A welding robot with 1.68 m of reach to its flange, and 0.26 m of torch beyond that, stands on a pedestal, and this is the upright between the pedestal's two plates. The foot plate, 450 × 356 mm, has its top 20 mm above the floor; the head plate, 356 mm square with an 80 mm hole in its middle, has its underside at 461.5 mm, and both are welded on. The arm tilts the pedestal with up to 1,900 N m, and the sag at the torch from the upright alone should stay below 0.2 mm. A welding lead and gas hose, 22 mm wide together, enter low on one side through a rubber bush for a 32 mm hole and leave through the head plate. Forty a year are built.

Sag decides the section, not strength. I take a 200 × 200 × 10 mm box section in S235, sawn to 441.5 mm. Under 1,900 N m it bends by 1.9×10⁶ × 441.5/(210,000 × 43.4×10⁶) = 0.00009 rad, which is 0.18 mm at the torch's tip, 1.95 m out. A 5 mm wall would give 0.32 mm and miss the limit. The stress is only about 4 MPa.

The tube leaves room for weld seams on both plates, and its hollow middle leads the lines up to the head plate's hole. They enter through one drilled hole of 32 mm, 60 mm above the column's lower end. The saw cuts need no milling, since the head plate can be faced after welding.

CAD program (CadQuery, mm):

```python
"""Pedestal column. z = 0 is its lower end, on the foot plate, 20 mm above the floor."""

import cadquery as cq

W_FOOT = 480

BUSHES = {18: 32, 22: 32, 24: 40, 34: 40}  # by width of cable or bundle: the hole for its rubber bush
WELDING_LEAD = 16
GAS_HOSE = 6
WELDING_PAIR = WELDING_LEAD + GAS_HOSE


def box_tube(w, h, wall, length):
    outer = cq.Workplane("XY").rect(w, h).extrude(length).edges("|Z").fillet(2 * wall)
    inner = cq.Workplane("XY").rect(w - 2 * wall, h - 2 * wall).extrude(length).edges("|Z").fillet(wall)
    return outer.cut(inner)


PEDESTAL_T, PEDESTAL_TOP_T, COLUMN, COLUMN_WALL = 20, 18.5, 200, 10  # the top is faced after welding
COLUMN_H = W_FOOT - PEDESTAL_T - PEDESTAL_TOP_T

# for welding lead and gas hose
column_port = (
    cq.Workplane("YZ", origin=(COLUMN / 2, 0, 60))
    .circle(BUSHES[WELDING_PAIR] / 2)
    .extrude(-COLUMN_WALL)
)

column = box_tube(COLUMN, COLUMN, COLUMN_WALL, COLUMN_H).cut(column_port)

result = column
```
